Job: close the front of a 40 mm air cylinder and guide its 19.97 mm rod, which serves as a stop pin. Datum: axis, z rearward, y up.

The barrel starts at z 15, with M6 threads at (±20, ±20). The one at (-20, 20) also holds air. A 2.5 mm clocking pin stands 3 mm out at (17.5, -15). Air enters the bore between z 21.8 and 25.4.

The piston stops at z 26 on an elastic ring, 34.2 mm across its root, 33 across its face and 3 thick.

The cap stands on a plate at y -26. Two M6 screws at x ±10 enter 8.4 mm and a 5 mm dowel at x 0 enters 6 mm, all at z 7.5.

With the rod out, 380 N acts sideways at z -88.5; the piston's guide ring at z 44 shares it. Drawn in, the rod's front joint comes to z -33 and must stay outside. Dust outside, 10 bar inside, 15 in test. 300 a year.

The side load decides the shape. A 30 mm bush centred at z -3 carries 380 x (1 + 85.5 / 47.2) = 1,068 N, or 1.8 MPa on a 20 mm rod. To hold it, a 40 mm nose runs forward to z -29, 4 mm short of the rod's joint.

The cap is 6061-T6, turned from bar so that the spigot, bush seat and seal grooves share one axis, then milled to 52 mm square.

The bush goes in from behind through a 23.4 mm way and stops against a land. The wiper sits in front of it and the rod seal behind.

The spigot is 39.94 mm for 6 mm and then necks to 37.5, so the air can spread round it. A dovetailed recess, 2 mm deep, holds the elastic ring.

The screw recesses are 10.5 mm wide and leave 0.75 mm of wall at the sides. At the air corner the recess is 1 mm deeper for a bonded seal, and an O-ring seat faces the barrel.

The model, in FreeCAD:

```python
"""Front cap."""

import math
import FreeCAD as App
import Part
from FreeCAD import Vector

PITCH = {3: 0.5, 5: 0.8, 6: 1, 8: 1.25, 10: 1.5}
CLEAR = {3: 3.4, 5: 5.5, 6: 6.6, 8: 9}
EDGE, LEAD_IN = 0.3, 0.5
DRILL_POINT = 140
QUARTERS = ((1, 1), (1, -1), (-1, -1), (-1, 1))
DOWEL_D = 5
DOWEL_DRILL = 4.8
BORE = 40
CAP = 52
CAP_T = 15
CAP_SCREWS, CAP_BORE, CAP_BORE_DEPTH = 40, 10.5, 6.5
CORNERS = [(i * CAP_SCREWS / 2, j * CAP_SCREWS / 2) for i, j in QUARTERS]
AIR_CORNER = CORNERS[3]  # the barrel's threaded hole at this corner also carries the air to the front chamber
AIR_WASHER = (8, 10, 1)
AIR_HOLE = 6.4
CLOCK_AT = (17.5, -15)
CLOCK_D = 2.5
CLOCK_DEPTH = 4
CLOCK_DRILL = 2.3
CLOCK_PLAY = 0.04
NOSE_D, NOSE_L, NOSE_EDGE, NOSE_BLEND = 40, 29, 1, 2
FOOT_Y = 10
FRONT_FOOT_THREAD = 10
DOWEL_DEPTH = 7
TAP_RUN = 3  # pitches drilled beyond a blind thread
SPIGOT_D = BORE - 0.06
FRONT_SPIGOT = 10
NECK_D, NECK_FROM = 37.5, 6
CAP_GROOVE_D = 36.8
CAP_GROOVE_W = 2.7
CAP_GROOVE_AT = 1.6
BUFFER_D = 34
BUFFER_SEAT = 2
BUFFER_LIP = 0.4
MOUTH_D, MOUTH_L, WIPER_D, WIPER_W, LAND_D = 23, 1.5, 26, 4, 20.6
BUSH_D = 23
BUSH_L = 30
BUSH_FROM = -18
BUSH_WAY = 23.4
SEAL_D, SEAL_W = 28, 5.5
AIR_RING_SEAT_D = 8.6
AIR_RING_SEAT = 0.8


def section(points):
    """Half section through the z axis, from (radius, z) corners."""
    corners = [Vector(r, 0, z) for r, z in points]
    return Part.Face(Part.makePolygon(corners + corners[:1]))


def turned(points):
    """Solid of revolution round the z axis, from (radius, z) corners."""
    return section(points).revolve(Vector(0, 0, 0), Vector(0, 0, 1), 360)


def point_of(d):
    """Height of a drill's point."""
    return d / 2 / math.tan(math.radians(DRILL_POINT / 2))


def blind_hole(d, depth, thread, thread_depth):
    """A drilled hole from z = 0 downward, its upper part tapped or reamed to the diameter `thread`."""
    mouth = [(thread / 2, 0), (thread / 2, -thread_depth), (d / 2, -thread_depth)]
    return turned([(0, 0), *mouth, (d / 2, -depth), (0, -depth - point_of(d))])


def tapped(m, depth):
    return blind_hole(m - PITCH[m], depth + TAP_RUN * PITCH[m], m, depth)


def reamed(drill, d, depth):
    return blind_hole(drill, depth + 1, d, depth)


FRONT_END = CAP_T + FRONT_SPIGOT
WIPER_FROM = -NOSE_L + MOUTH_L
SEAL_FROM = BUSH_FROM + BUSH_L

# flange
a, b = CAP / 2, CAP / 2 - EDGE
outline = [(a, -b), (a, b), (b, a), (-b, a), (-a, b), (-a, -b), (-b, -a), (b, -a), (a, -b)]
flange = Part.Face(Part.makePolygon([Vector(x, y, 0) for x, y in outline])).extrude(Vector(0, 0, CAP_T))
flange = flange.makeChamfer(EDGE, [e for e in flange.Edges if abs(e.CenterOfMass.z) < 1e-3])

# nose
nose = turned([
    (0, -NOSE_L),
    (NOSE_D / 2 - NOSE_EDGE, -NOSE_L),
    (NOSE_D / 2, -NOSE_L + NOSE_EDGE),
    (NOSE_D / 2, 0),
    (0, 0),
])
cap = flange.fuse(nose).removeSplitter()
cap = cap.makeFillet(NOSE_BLEND, [
    e for e in cap.Edges
    if isinstance(e.Curve, Part.Circle) and abs(e.Curve.Radius - NOSE_D / 2) < 1e-3 and abs(e.Curve.Center.z) < 1e-3
])

# spigot, with its groove and neck
groove_from = CAP_T + CAP_GROOVE_AT
groove_to = groove_from + CAP_GROOVE_W
neck_from = CAP_T + NECK_FROM
spigot = turned([
    (0, CAP_T),
    (SPIGOT_D / 2, CAP_T),
    (SPIGOT_D / 2, groove_from),
    (CAP_GROOVE_D / 2, groove_from),
    (CAP_GROOVE_D / 2, groove_to),
    (SPIGOT_D / 2, groove_to),
    (SPIGOT_D / 2, neck_from - LEAD_IN),
    (SPIGOT_D / 2 - LEAD_IN, neck_from),
    (NECK_D / 2, neck_from),
    (NECK_D / 2, FRONT_END - LEAD_IN),
    (NECK_D / 2 - LEAD_IN, FRONT_END),
    (0, FRONT_END),
])
cap = cap.fuse(spigot).removeSplitter()

# from the nose inward: mouth, wiper, land, bush, rod seal, buffer
lip, floor = BUFFER_D / 2 - BUFFER_LIP, FRONT_END - BUFFER_SEAT
bore = turned([
    (0, -NOSE_L),
    (MOUTH_D / 2 + EDGE, -NOSE_L),
    (MOUTH_D / 2, -NOSE_L + EDGE),
    (MOUTH_D / 2, WIPER_FROM),
    (WIPER_D / 2, WIPER_FROM),
    (WIPER_D / 2, WIPER_FROM + WIPER_W),
    (LAND_D / 2, WIPER_FROM + WIPER_W),
    (LAND_D / 2, BUSH_FROM),
    (BUSH_D / 2, BUSH_FROM),
    (BUSH_D / 2, SEAL_FROM),
    (SEAL_D / 2, SEAL_FROM),
    (SEAL_D / 2, SEAL_FROM + SEAL_W),
    (BUSH_WAY / 2, SEAL_FROM + SEAL_W),
    (BUSH_WAY / 2, floor - LEAD_IN),
    (BUSH_WAY / 2 + LEAD_IN, floor),
    (BUFFER_D / 2, floor),
    (lip, FRONT_END - EDGE),
    (lip + EDGE, FRONT_END),
    (0, FRONT_END),
])
cap = cap.cut(bore)

# screw holes, counterbored from the nose side
holes = []
for x, y in CORNERS[:3]:
    holes.append(Part.makeCylinder(CLEAR[6] / 2, CAP_T, Vector(x, y, 0)))
    holes.append(Part.makeCylinder(CAP_BORE / 2, CAP_BORE_DEPTH, Vector(x, y, 0)))
holes.append(Part.makeCylinder(AIR_HOLE / 2, CAP_T, Vector(*AIR_CORNER, 0)))
holes.append(Part.makeCylinder(CAP_BORE / 2, CAP_BORE_DEPTH + AIR_WASHER[2], Vector(*AIR_CORNER, 0)))
holes.append(Part.makeCylinder(AIR_RING_SEAT_D / 2, AIR_RING_SEAT, Vector(*AIR_CORNER, CAP_T - AIR_RING_SEAT)))
holes.append(reamed(CLOCK_DRILL, CLOCK_D + CLOCK_PLAY, CLOCK_DEPTH).translated(Vector(*CLOCK_AT, CAP_T)))

# the face of the cap that stands on the plate
underside = App.Placement(Vector(0, -CAP / 2, CAP_T / 2), App.Rotation(Vector(1, 0, 0), 90)).toMatrix()
holes.append(reamed(DOWEL_DRILL, DOWEL_D, DOWEL_DEPTH).transformed(underside))
for x in (-FOOT_Y, FOOT_Y):
    holes.append(tapped(6, FRONT_FOOT_THREAD).translated(Vector(x, 0, 0)).transformed(underside))

for hole in holes:
    cap = cap.cut(hole)

result = cap.removeSplitter()
Part.show(result)
```
